Please design the floor of a ladler's drive housing. It joins the upright face plate to the post's head plate. Datum: the face plate's front, on its centreline, at its lower edge; y runs back.

- The face plate is 390 wide and 25 thick. Two 10 mm ribs at x = ±175 brace it, reaching back to y = 230.
- The head plate lies underneath, 376 wide, ending at y = 270. Its two rear M12 screws come up at x = ±127, y = 235, and stand 15 mm above it. Each may pull 1 kN.
- A sheet tray rests on top from y = 250 backward, held by M6 screws at x = -160, 0 and 160, y = 260.
- Three earth leads end in M6 screws at x = -158, -138 and -118, y = 200.
- Sheet covers close the housing at x = ±195.

Every kilogram counts toward the lift. Yearly need: 300.

All of this lies in one plane and is welded to the face plate and ribs, so I cut it from S235 plate by laser, then drill and tap it.

It starts behind the face plate at y = 25 and ends level with the head plate at y = 270, which makes it 245 mm deep. At 386 mm wide it stays 2 mm clear of the covers on each side.

The thickness is 15 mm. The M12 screws then have 15 mm of thread, more than their diameter, and end flush with the top, with no nuts to hold inside the housing. The six M6 threads go through the same plate.

The middle carries nothing, so a window of 200 x 170 mm takes out 4 kg. Its corners have a radius of 15 mm. It leaves 15 mm between its edge and the nearest earth thread, and 30 mm between it and the tray.

The model, in build123d:

```python
"""Foot plate."""

from types import SimpleNamespace as Sizes
from build123d import *

HEAD_PLATE = Sizes(w=376, depth=270, t=20, bolt_x=127, bolt_z=(-13, -235))
FACE = Sizes(w=390, h=568, t=25, bore=103, hub_thread=12, switch_hole=40, gauge_hole=17, edge_z=-14, side_screws=(79, 296, 513), top_screws=(-137, 137), eyes=(-106, 106))
FOOT = Sizes(t=15, rib_x=175, rib=(205, 140), window=(200, 170), window_y=135, earth_x=(-138, -118, -158), earth_z=-200, tray_screws=[(x, -260) for x in (-160, 0, 160)])
HOOD = Sizes(t=2, depth=500, bottom=5, flange=25, back_screws=(60, 290, 520), plate_screws=[(y, z) for y in (328, 478) for z in (-115, -390)])
EARTH_SCREWS = [(x, FOOT.earth_z) for x in FOOT.earth_x]
FOOT_THREADS = [*((side * HEAD_PLATE.bolt_x, -HEAD_PLATE.bolt_z[1], 12) for side in (-1, 1)), *((x, -z, 6) for x, z in (*FOOT.tray_screws, *EARTH_SCREWS))]

with BuildPart() as plate:
    with BuildSketch():
        with Locations((0, FACE.t)):
            Rectangle(FACE.w - 2 * HOOD.t, HEAD_PLATE.depth - FACE.t, align=(Align.CENTER, Align.MIN))
        with Locations((0, FOOT.window_y)):
            RectangleRounded(*FOOT.window, 15, mode=Mode.SUBTRACT)
        for x, y, d in FOOT_THREADS:
            with Locations((x, y)):
                Circle(d / 2, mode=Mode.SUBTRACT)
    extrude(amount=FOOT.t)

result = plate.part
```
